A knob shifts a leg drive sideways to suit the patient's hips. This part is the fixed member that the knob's screw pulls and pushes against. Positions run outward from the inner face of the carrier plate.

- Plate: aluminium, 20 mm thick, with a reamed 18 mm through hole for this part.
- Moving block: starts at 20 mm and travels 60 mm outward on its own guides. Its hole leaves 21 mm diameter round the part.
- Screw: stainless, M10 × 1.5, turning in the block. With the block in, its tip is at 54 mm and its collar at 136 mm.
- End stop: an M6 screw in the block points at the axis, centred at 30 mm, its tip 8.2 mm from the axis. It must be stopped at both ends of travel.
- Axial force by hand: up to 1,500 N.
- Twenty a year.

One turned piece serves as post, nut and travel stop. Phosphor bronze lets the stainless screw run in it without seizing, so no separate nut is needed.

It is 134 mm long, 2 mm short of the screw's collar when the block is in. The last 20 mm are tapped M10. At full travel the screw's tip has moved to 114 mm, exactly the inner end of that thread, so nearly the whole length still engages. Behind it an 11 mm bore gives the screw room.

A neck of 16 mm diameter runs from 27 to 93 mm: 60 mm of travel plus the 6 mm stop screw. Its shoulders catch the screw at both ends. This is the weakest section, 106 mm², and 1,500 N makes 14 MPa there.

The inner end is 18.05 mm for a press fit and stops on the shoulder of the 20 mm body, which is left at bar size.

The model, in build123d:

```python
"""Width post."""

from build123d import *

YOKE_T = 20
WIDTH_TRAVEL, WIDTH_POST, WIDTH_THREAD, WIDTH_NUT = 60, (20, 134), 10, 20
WIDTH_NECK, WIDTH_SPIGOT = (YOKE_T + 7, YOKE_T + 13 + WIDTH_TRAVEL), 18


def spun(profile, mode=Mode.ADD):
    """Revolves (radius, height) corners about Z."""
    with BuildSketch(Plane.XZ) as section:
        contour(profile)
    revolve(section.sketch, Axis.Z, mode=mode)


def contour(corners, mode=Mode.ADD):
    """A polygon in the open sketch; a third number rounds that corner."""
    points = [c[:2] for c in corners]
    turning = sum(a[0] * b[1] - a[1] * b[0] for a, b in zip(points, points[1:] + points[:1]))
    face = Face(Wire.make_polygon(points if turning > 0 else points[::-1]))
    for corner in corners:
        if len(corner) > 2:
            face = face.fillet_2d(corner[2], [face.vertices().sort_by_distance((*corner[:2], 0))[0]])
    add(face, mode=mode)


r, length, (neck, end), room = WIDTH_POST[0] / 2, WIDTH_POST[1], WIDTH_NECK, (WIDTH_THREAD + 1) / 2
seat = WIDTH_SPIGOT / 2 + 0.025
with BuildPart() as part:
    spun([(room, 0), (seat - 0.5, 0), (seat, 1.5), (seat, YOKE_T), (r, YOKE_T), (r, neck), (r - 2, neck), (r - 2, end), (r, end), (r, length - 0.5), (r - 0.5, length),
          (WIDTH_THREAD / 2, length), (WIDTH_THREAD / 2, length - WIDTH_NUT + 0.3), (room, length - WIDTH_NUT)])

result = part.part
```
